The propeller blades of a drone swing back for transport. Each turns about an M8 bolt between an aluminium hub and a strap, and this part is what the blade turns on.

Requirements:
- Hub and strap stand 13.7 mm apart. Between them lie the blade's root, 10 mm thick, and washers that set its friction.
- The blade's bore is 12.2 mm; it is carbon-filled nylon.
- The hub has a seat for this part, 12.0 mm in diameter and 2 mm deep.
- The bolt is tightened to 15 N m, and the blade must still turn.
- At 4,000 rpm a 105 g blade pulls outward, its centre of mass about 0.2 m from the rotor's axis.
- Water and farm chemicals.

36,000 a year.

If the bolt clamped the blade itself, it could not turn. The bush carries the clamp instead: 13.7 + 2 = 15.7 mm long, it stands on the floor of the hub's seat and just meets the strap.

At 15 N m an M8 bolt pulls with about 9.4 kN. The chamfered end faces have 50 mm², so they see some 190 MPa, which steel stands and nylon would not. The blade pulls with 0.105 × 0.2 × 419² = 3.7 kN, or 31 MPa on the 12 × 10 mm of its bore.

Stainless 303 resists the chemicals and turns easily. The bush is turned and drilled 8.2 mm from bar, faced to length, then ground to 12.04 mm. That is a press fit in the hub and leaves the blade 0.16 mm of play. A 0.3 mm chamfer at both ends leads it in, so either end may go first.

The model, in CadQuery:

```python
"""Blade bush."""

import cadquery as cq

ROOT_T = 10
WASHER_T = 1.5
WAVE_GAP = 0.7
HUB_T = 14
STRAP_HOLE = 8.2
BUSH_D, BUSH_SEAT, BUSH_GRIP, BUSH_LEAD_IN = 12, 2, 0.04, 0.3  # a blade turns on a steel bush, which its bolt clamps solid between hub and strap
STRAP_Z = HUB_T + ROOT_T + 2 * WASHER_T + WAVE_GAP
BUSH_L = STRAP_Z - HUB_T + BUSH_SEAT

bush = (
    cq.Workplane("XY")
    .circle((BUSH_D + BUSH_GRIP) / 2)
    .extrude(BUSH_L)
    .edges("%CIRCLE")
    .chamfer(BUSH_LEAD_IN)
    .faces(">Z")
    .workplane()
    .hole(STRAP_HOLE)
)

result = bush
```
